The upper edge of a child's walking harness would rub under the arms and across the back, and this part softens it. The harness is a padded band round sides and back, its inner faces 319 mm apart and its back inner face 102 mm behind the hip axis, with bevelled corners; measured up from that axis, its top edge is at about 256 mm beside the arms, 235 and 205 mm at the two ends of each corner, and 152 mm at the middle of the back. Front flaps begin 14 mm ahead of the hip axis. Two slings of 1.5 mm webbing, which run to posts beside the arms, are stitched through the part to the harness, on the child's side and within 30 mm of the middle of the back. The part lies against skin or a thin shirt for a whole session, must stay put when the child slumps, and is needed five times a year.

Soft, warm and easily sewn: felt answers all three. I cut the collar in the flat from 5 mm felt and form it to the inside of the harness, where it is sewn down.

It follows the falling top edge as a band 41 to 46 mm high. Some 26 mm lies against the harness, enough for sewing that holds when the child slumps. The rest stands above the edge: 20 mm beside the arms and 14 mm at the back. Skin therefore meets felt before it meets the edge, and the collar is highest where the arms press on it.

Its ends stop 10 mm ahead of the hip axis, which leaves 4 mm to the front flaps, so the layers do not pile up there. The band is nearly half a metre long and in one piece, so it has no joint of its own against the back. The slings' ends and their stitches do lie against the back, though, on the felt's inner face, and can chafe: a felt patch 60 mm wide and 70 mm high must be sewn over them before the harness is worn.

CAD program (CadQuery, mm):

```python
"""Fleece collar, drawn in its place on the walker: z is up from the floor, the hip axis lies at y = 0, z = 960, and -y is forward."""

import math
import cadquery as cq

HIP_X = 241
YOKE_T = 12
YOKE_OUT = -51
WEB_T = 1.5
POST_T = 12
HARNESS_T = 5
HARNESS_Y = 105
YOKE_IN = YOKE_OUT - YOKE_T
POST_X = HIP_X + YOKE_IN - POST_T
HARNESS_X = POST_X - WEB_T - HARNESS_T / 2

UP = cq.Vector(0, 0, 1)
TURN = 45

# The collar lies one layer inward of the quilted one
x, y = HARNESS_X - HARNESS_T, HARNESS_Y - HARNESS_T
corner = 40 - HARNESS_T * (1 - math.tan(math.radians(TURN / 2)))
bend_radius = 25 - HARNESS_T + HARNESS_T / 2  # to the middle line
setback = bend_radius * math.tan(math.radians(TURN / 2))

# Middle line and (lower, upper) edges from the front to the middle of the back
corners = [cq.Vector(*p) for p in ((x, -10), (x, y - corner), (x - corner, y), (0, y))]
edges = [(1190, 1236), (1168, 1212), (1138, 1180), (1085, 1126)]
ways = [(b - a).normalized() for a, b in zip(corners, corners[1:])]


def panel(start, end, edge, next_edge):
    """A flat length of the band, its edges running from `edge` to `next_edge`."""
    way, length = (end - start).normalized(), (end - start).Length
    (low, high), (next_low, next_high) = edge, next_edge
    return (
        cq.Workplane(cq.Plane(origin=start, xDir=way, normal=way.cross(UP)))
        .polyline([(0, low), (length, next_low), (length, next_high), (0, high)])
        .close()
        .extrude(HARNESS_T / 2, both=True)
    )


def bend(start, way, edge):
    """A bend about an upright line, of constant height."""
    low, high = edge
    return (
        cq.Workplane(cq.Plane(origin=start, xDir=UP.cross(way), normal=way))
        .moveTo(0, (low + high) / 2)
        .rect(HARNESS_T, high - low)
        .revolve(TURN, (bend_radius, 0, 0), (bend_radius, 1, 0))
    )


side_end = corners[1] - ways[0] * setback
slant_start = corners[1] + ways[1] * setback
slant_end = corners[2] - ways[1] * setback
back_start = corners[2] + ways[2] * setback

half = (
    panel(corners[0], side_end, edges[0], edges[1])
    .union(bend(side_end, ways[0], edges[1]))
    .union(panel(slant_start, slant_end, edges[1], edges[2]))
    .union(bend(slant_end, ways[1], edges[2]))
    .union(panel(back_start, corners[3], edges[2], edges[3]))
)

result = half.union(half.mirror("YZ"))
```
